At the end of its stroke, an air cylinder's piston pushes a round spigot into a well in the end cap. This seal traps the air in front of the piston, so that it can only leave through a throttle.

- Gland in the cap: 15 mm in diameter and 4 mm wide. Its back wall has an 11 mm hole to the well, its front wall a 12.5 mm hole to the chamber.
- Spigot: 9 mm in diameter at its root, tapering to 8.5 mm just behind its rounded nose, entering from the front along the gland's axis, up to 0.8 m/s.
- Trapped air reaches 26 bar on the chamber side and must not pass.
- When the piston starts back, supply air comes from the well. At about 0.3 bar it should find at least 20 mm² of way past the seal, with the spigot still inside.
- -25 to 60 °C, greased.
- 6,000 a year, two to a cylinder.

The seal has to block one way and let air through the other, so I let it float and act as its own check valve. Cushion air presses a flat rim, from 6.2 to 6.9 mm radius, onto the gland's back wall. Supply air pushes the seal 0.7 mm forward onto six feet and flows round it.

The tightest place is the ring outside the body: π(7.5² - 6.9²) is 27 mm², less 4 mm² for the feet, which leaves 23 mm². The feet reach out to 7.25 mm radius and also centre the seal.

The lip points toward the chamber, so trapped air tightens it on the spigot. Its free bore is 8.3 mm: a 2% stretch on the 8.5 mm behind the spigot's nose, where the cushion begins, rising to 8% near the 9 mm root. Polyurethane takes the rubbing and the pressure, and injection moulding forms lip, rim and feet in one shot.

The model, in CadQuery:

```python
"""Cushion seal."""

import cadquery as cq

GLAND_D = 15
GLAND_W = 4
CUSHION_LIP_X, CUSHION_BODY_X, CUSHION_DISH, CUSHION_SEAL_R = 3.6, 1.8, 0.3, 6.9
CUSHION_SEAL = [(CUSHION_DISH, 5.1, 0.2), (CUSHION_LIP_X, 4.15, 0), (CUSHION_LIP_X, 4.75, 0), (CUSHION_BODY_X, 5.3, 0.3),
                (CUSHION_BODY_X, CUSHION_SEAL_R, 0), (0, CUSHION_SEAL_R, 0), (0, 6.2, 0), (CUSHION_DISH, 5.9, 0)]
FEET, FEET_W, FEET_X, FEET_FROM_R, FEET_TO_R = 6, 1.8, GLAND_W - 0.7, 6, GLAND_D / 2 - 0.25  # they also centre it


def outline(corners):
    """A closed sketch through corners (u, v, radius)."""
    points = [(u, v) for u, v, _ in corners]
    sketch = cq.Sketch().polygon(points + points[:1])
    for u, v, radius in corners:
        if radius:
            sketch.reset().vertices(cq.selectors.NearestToPointSelector((u, v, 0))).fillet(radius)
    return sketch.reset()


seal = cq.Workplane("XY").placeSketch(outline(CUSHION_SEAL)).revolve(360, (0, 0, 0), (1, 0, 0))

feet = (
    cq.Workplane("YZ")
    .workplane(offset=CUSHION_DISH)
    .polarArray((FEET_FROM_R + FEET_TO_R) / 2, 0, 360, FEET)
    .rect(FEET_TO_R - FEET_FROM_R, FEET_W)
    .extrude(FEET_X - CUSHION_DISH)
    .edges("|X")
    .fillet(0.3)
)

result = seal.union(feet)
```
